Two of these centre a child's pelvis on the saddle of a standing trainer, and hold the harness. They are the same piece, turned round for the other side.

Measure from the saddle's middle line and from the back of its steel plate.

- Each bolts to the plate's back with two M6 screws, 72 mm out from the middle line and 34 mm apart along the saddle.
- Its face carries a glued cushion, 10 mm thick, 66 wide and 80 long, centred 108 mm in front of the plate's back.
- The clear width between the cushions must adjust from 176 to 226 mm.
- The harness is screwed on with M5 at 95 and 130 mm in front.

A child of 50 kg may hang in the harness, 250 N on each bracket along the saddle. A hip may push outward with 200 N. Staff set the width for each child. 600 a year.

This is an angle: a foot that slides on the plate's back and a wall that stands up beside the hip. One fold in sheet makes it, and with no left and right hand there is one blank for all 600.

The outward push and the hanging load together decide the metal and the thickness. The push acts 110 mm from the foot's middle, and beside the slots 47 of the 60 mm width remain, so 5 mm gives 200 × 110 / 195 = 113 MPa. The hanging load also twists the foot there, by an estimated 90 MPa. Both at once make √(113² + 3 × 90²) = 193 MPa, and 5052-H32 aluminium is sure to bear only 160 before it yields. In that alloy the bracket would miss its load by a fifth, and could bend with a child hanging in the harness. So the sheet is S355MC steel, which bears 355, or 1.8 times the load. At 4 mm the steel would see about 300, which leaves too little for a twist that is only estimated. At 5 mm a bracket weighs 0.47 kg, 0.31 more than in aluminium. The twist is an estimate, so this still needs a proof load. The fold has a 7 mm inside radius, which the steel takes at 5 mm without cracking.

Two slots across the foot, 34 mm apart, give 25 mm of travel a side, which is the whole 50 mm of range. Two holes in the wall take pressed-in M5 nuts for the harness, of a kind hard enough for this steel. The wall ends at 148 mm, level with the cushion, with corners rounded at 12. It is powder-coated.

The model, in CadQuery:

```python
"""Hip bracket."""

import cadquery as cq

CLEAR = {3: 3.4, 4: 4.5, 5: 5.5, 6: 6.6, 8: 9, 12: 13.5}  # ISO 273 clearance holes
CLINCH_HOLE = {5: 6.4, 6: 8.7}
BRACKET_W = 60
BRACKET_T = 5  # S355MC steel; 5052-H32 aluminium could yield
BRACKET_BEND = 7
BRACKET_REACH = 148
BRACKET_PITCH = 34
HIP_WIDTH = 200
HIP_WIDTHS = (176, 226)
CUSHION_T = 10
EAR_NUT_Y = 72
BRACKET_Y = HIP_WIDTH / 2 + CUSHION_T + BRACKET_T
HARNESS_SCREWS = (95, 130)
CUFF_CORNER = 12


def make_hip_bracket():
    """Slides on the back of the saddle's plate to the child's width. Origin on the saddle's middle line."""
    travel = (HIP_WIDTHS[1] - HIP_WIDTHS[0]) / 2
    slot = EAR_NUT_Y + (HIP_WIDTH - sum(HIP_WIDTHS) / 2) / 2
    start = slot - travel / 2 - 10
    inner = BRACKET_Y - BRACKET_T
    bend = inner - BRACKET_BEND
    return (
        cq.Workplane("YZ")
        .moveTo(start, -BRACKET_T)
        .lineTo(bend, -BRACKET_T)
        .tangentArcPoint((BRACKET_Y, BRACKET_BEND), relative=False)
        .lineTo(BRACKET_Y, BRACKET_REACH)
        .lineTo(inner, BRACKET_REACH)
        .lineTo(inner, BRACKET_BEND)
        .tangentArcPoint((bend, 0), relative=False)
        .lineTo(start, 0)
        .close()
        .extrude(BRACKET_W / 2, both=True)
        .faces(">Z")
        .edges("|Y")
        .fillet(CUFF_CORNER)
        .copyWorkplane(cq.Workplane("XY", origin=(0, slot, 0)))
        .rarray(BRACKET_PITCH, 1, 2, 1)
        .slot2D(travel + CLEAR[6], CLEAR[6], 90)
        .cutBlind(-BRACKET_T)
        .copyWorkplane(cq.Workplane("XZ"))
        .pushPoints([(0, z) for z in HARNESS_SCREWS])
        .circle(CLINCH_HOLE[5] / 2)
        .cutBlind(-BRACKET_Y)
    )


result = make_hip_bracket()
```
